A rover's body is a sheet-metal box with a suspension pivot on each side. This part joins the two pivots across the box, so that the thin side walls don't have to resist their bending.

- The side walls' inner faces are 525 mm apart; the part lies between them on the pivot axis.
- At each end a pivot housing, screwed to the wall, plugs in: spigot 56.9 mm diameter, entering 40.5 mm.
- A shaft end and a 38 mm nut reach a further 12 mm inward and turn freely.
- Bending at each end: up to 185 N m, when a wheel skids against a stone.
- The rockers swing freely, so no torque acts along the axis.
- Leads pass close by: stay within 33 mm of the axis.
- Dry inside the box, some dust. One a year; mass counts.

The load is bending with no torque, and a shaft end must turn inside, so a thin round tube suits. I saw 525 mm from 60 x 1.6 mm tube in 6061-T6, which fills the gap between the walls.

The stock's bore is 56.8 mm, too tight for the 56.9 spigots. Each end is therefore bored to 57 for a depth of 42 mm. That gives the housing 0.1 mm of play and leaves 1.5 mm beyond its end, so the housing seats on the wall and not on the step. A 0.4 mm chamfer leads it in.

The bored ends are the weakest section, with 1.5 mm of wall. Their section modulus is 3,930 mm³, so 185 N m gives 47 MPa, far below the roughly 240 MPa at which this alloy yields. The spigots hold the tube in place, so it needs no cross holes.

The part in build123d (millimetres):

```python
"""Cross tube."""

from build123d import *

CENTRE = [(0, 0)]
PIVOT_SPIGOT = 57
CROSS_TUBE_D, CROSS_TUBE_WALL, CROSS_TUBE_SOCKET = 60, 1.6, 42
HALF_W = 265
WALL = 2.5
WAYS = {"+X": (1, 0, 0), "-X": (-1, 0, 0), "+Y": (0, 1, 0), "-Y": (0, -1, 0), "+Z": (0, 0, 1), "-Z": (0, 0, -1)}


def frame(origin, z, x=None):
    return Location(Plane(origin, x_dir=x, z_dir=z))


def on(spots, level, out="+Z"):
    """Places on a face at that level, their z pointing out of it; a spot holds the other two coordinates."""
    axis, places = "XYZ".index(out[1]), []
    for spot in spots:
        origin = list(spot)
        origin.insert(axis, level)
        places.append(frame(origin, WAYS[out], (0, 1, 0) if axis == 0 else (1, 0, 0)))
    return places


def broken(corners):
    """A polygon's points; a corner's third figure is its chamfer."""
    points = []
    for before, corner, after in zip([corners[-1], *corners], corners, [*corners[1:], corners[0]]):
        here = Vector(*corner[:2])
        for other in (before, after) if len(corner) > 2 else (corner,):
            step = Vector(*other[:2]) - here
            points.append(tuple(here + step.normalized() * corner[2] if len(corner) > 2 else here)[:2])
    return points


def spun(*corners):
    """The solid of a (radius, z) outline about the z axis."""
    return Solid.revolve(Face(Wire.make_polygon([(r, 0, z) for r, z in broken(corners)])), 360, Axis.Z)


def turned(*corners, mode=Mode.ADD):
    revolve(Face(Wire.make_polygon([(r, 0, z) for r, z in broken(corners)])), Axis.Z, mode=mode)


def sink(places, *outline):
    """Cuts a round feature, given from its mouth inward, at each place."""
    with Locations(*places):
        add(spun((0, 0), *outline, (0, outline[-1][1])) if outline[-1][0] else spun((0, 0), *outline), mode=Mode.SUBTRACT)


def drill(places, d, depth, lead=0):
    sink(places, *([(d / 2 + lead, 0), (d / 2, -lead)] if lead else [(d / 2, 0)]), (d / 2, -depth))


half = HALF_W - WALL
with BuildPart() as tube:
    turned((CROSS_TUBE_D / 2 - CROSS_TUBE_WALL, -half), (CROSS_TUBE_D / 2, -half), (CROSS_TUBE_D / 2, half), (CROSS_TUBE_D / 2 - CROSS_TUBE_WALL, half))
    drill(on(CENTRE, half) + on(CENTRE, -half, "-Z"), PIVOT_SPIGOT, CROSS_TUBE_SOCKET, 0.4)

result = tube.part
```
